We need a conductor that shares battery current among four motor leads in a drone. There are two per aircraft, plus and minus, so 8,000 a year.

Take the middle of the bar as datum, with y along it.
- It stands on two insulators at y ±48, each with an M5 thread in its top. The lug of a battery lead is screwed down at the same spot.
- Motor leads with M5 lugs connect at y ±74 and ±100, and a small M5 ring terminal at y 0. These are put on from above, with nothing reachable underneath.
- The other bar runs parallel, 30 mm away between centres. Keep 8 mm of air between the two.
- The bay is 320 mm wide in y.

Each battery lead brings 140 A in hover and 340 A for seconds, which splits evenly between the two motor leads on its side. The bay is closed but can be damp.

The busiest stretch lies between a battery lug and the first motor lead: 140 A steadily. A copper strip 20 by 2.5 mm keeps (20 − 5.5) × 2.5 = 36 mm² beside the insulator's hole, so it runs at 3.9 A/mm², and 9.4 for the short peaks. The 20 mm width leaves 10 mm of air to the other bar.

The length is 220 mm, which gives the outermost lugs 10 mm of copper beyond their centres.

The insulator holes are 5.5 mm, to clear an M5 screw. The other five are 5.0 mm, sized for self-clinching studs pressed in from below, because nobody can hold a bolt head there once the bar is fitted.

A flat piece with seven holes comes out of one compound die in a single stroke. The corners are rounded to 3 mm, tumbling takes off the burr, and 5 µm of tin keeps the contact faces sound in damp air.

CAD program (build123d, mm):

```python
"""Bus bar."""

from build123d import *

CUT = Mode.SUBTRACT
BAR_L = 220
BAR_W = 20
BAR_T = 2.5
BAR_STUDS, BAR_FEET = (-100, -74, 0, 74, 100), (-48, 48)


def outline(corners):
    """A face through corners (u, v) or (u, v, radius)."""
    area = sum(a[0] * b[1] - a[1] * b[0] for a, b in zip(corners, [*corners[1:], corners[0]]))
    with BuildSketch() as sketch:
        Polygon(*[c[:2] for c in corners[::1 if area > 0 else -1]], align=None)
        for u, v, radius in (c for c in corners if len(c) > 2 and c[2]):
            fillet(sketch.vertices().sort_by_distance((u, v, 0))[0], radius)
    return sketch.face()


def rect(u0, u1, v0, v1, radius=0):
    return [(u0, v0, radius), (u1, v0, radius), (u1, v1, radius), (u0, v1, radius)]


def oblong(length, width, radius=0, at=(0, 0)):
    return rect(at[0] - length / 2, at[0] + length / 2, at[1] - width / 2, at[1] + width / 2, radius)


BAR_OUTLINE, BAR_HOLES = oblong(BAR_W, BAR_L, 3), [(0, y, 5.5) for y in BAR_FEET] + [(0, y, 5) for y in BAR_STUDS]
corners = BAR_OUTLINE
holes = BAR_HOLES
thickness = BAR_T

with BuildPart() as piece:
    with BuildSketch():
        add(outline(corners))
        for x, y, d in holes:
            with Locations((x, y)):
                Circle(d / 2, mode=CUT)
    extrude(amount=thickness)

result = piece.part
```
